Each of a drone's six arm tubes must be closed at its inner end round three leads, to keep water out of the body and to take the leads' pull off their plugs when the arm folds. The tube's bore is 27 mm wide and 36 high with 6.6 mm cut corners; a rib stands in the middle of each side, 2 mm high and 7 wide at its tip above and below, 2.5 high and 5 wide at its tip left and right. The leads, of 4.5, 2.5 and 4.5 mm, lie in a row across the width, 6 mm apart and centred, and already carry plugs larger than themselves; 9,000 tubes are closed a year, and the closure must come out again for repairs.

The plugs cannot pass a tight hole, so the closure is split along the row of leads and each piece is one half, laid round them from above or below. Both halves are the same moulding.

EPDM stands weather and gives enough to seal an irregular bore. The outline follows the tube and its ribs but is 0.4 mm larger all round; over the last 2 of its 8 mm it tapers to 0.4 mm under size, so it starts easily. The lead holes are roughly a tenth smaller than the leads, which seals them and grips them against the pull.

A pocket 14 mm wide and 5 deep in the back lets pliers draw the piece out. Everything opens along one direction, so a plain press mould makes it.

The model, in CadQuery:

```python
"""Lead bung."""

import cadquery as cq

DRAFT = 1
TUBE_W = 30
TUBE_H = 40
TUBE_WALL, TUBE_RIB = 1.5, 4  # a rib inside each flat takes the screws
BUNG_T, BUNG_LEAD_IN, BUNG_SQUEEZE, LEAD_SQUEEZE = 8, 2, 0.4, 0.1  # the last is a share of each lead's diameter
BUNG_PITCH = 6
SUPPLY_D = 4.5
SIGNAL_D = 2.5
BUNG_LEADS = {"black": (-BUNG_PITCH, SUPPLY_D), "grey": (0, SIGNAL_D), "red": (BUNG_PITCH, SUPPLY_D)}  # place across the bung, diameter


def about_y(half):
    """An outline from its half on +x."""
    return half + [(-x, y) for x, y in reversed(half) if x]


def edges_of(points):
    return list(zip(points, points[1:] + points[:1]))


def inset(points, distance):
    """The anticlockwise polygon with each side moved inward."""
    normals = [cq.Vector(a[1] - b[1], b[0] - a[0]).normalized() for a, b in edges_of(points)]
    moved = [cq.Vector(*p) + (m + n) * (distance / (1 + m.dot(n))) for p, m, n in zip(points, normals[-1:] + normals, normals)]
    return [(p.x, p.y) for p in moved]


def tube_inside():
    w, h = TUBE_W / 2 - TUBE_WALL, TUBE_H / 2 - 2
    quarter = [(TUBE_W / 2 - TUBE_RIB, 2.5), (w, 4), (w, h - 6.6), (w - 6.6, h), (5.5, h), (3.5, TUBE_H / 2 - TUBE_RIB)]
    return about_y([(y, -z) for y, z in reversed(quarter)] + quarter)


seat, nose = inset(tube_inside(), -BUNG_SQUEEZE), inset(tube_inside(), BUNG_SQUEEZE)

lead_in = (
    cq.Workplane("XY", origin=(0, 0, BUNG_T - BUNG_LEAD_IN))
    .polyline(seat).close()
    .workplane(offset=BUNG_LEAD_IN)
    .polyline(nose).close()
    .loft(ruled=True)
)
bung = (
    cq.Workplane("XY")
    .polyline(seat).close()
    .extrude(BUNG_T - BUNG_LEAD_IN)
    .union(lead_in)
    .intersect(cq.Workplane("XY").box(TUBE_W, TUBE_H, BUNG_T, centered=(True, False, False)))
)

for across, d in BUNG_LEADS.values():
    lead = cq.Workplane("XY").center(across, 0).circle(round(d * (1 - LEAD_SQUEEZE), 1) / 2).extrude(BUNG_T)
    bung = bung.cut(lead)

# pliers draw it by this pocket
pocket = (
    cq.Workplane("XY", origin=(0, 9.25, 0))
    .placeSketch(cq.Sketch().rect(14, 6.5).vertices().fillet(2))
    .extrude(BUNG_T - 3, taper=DRAFT)
)
bung = bung.cut(pocket)

result = bung
```
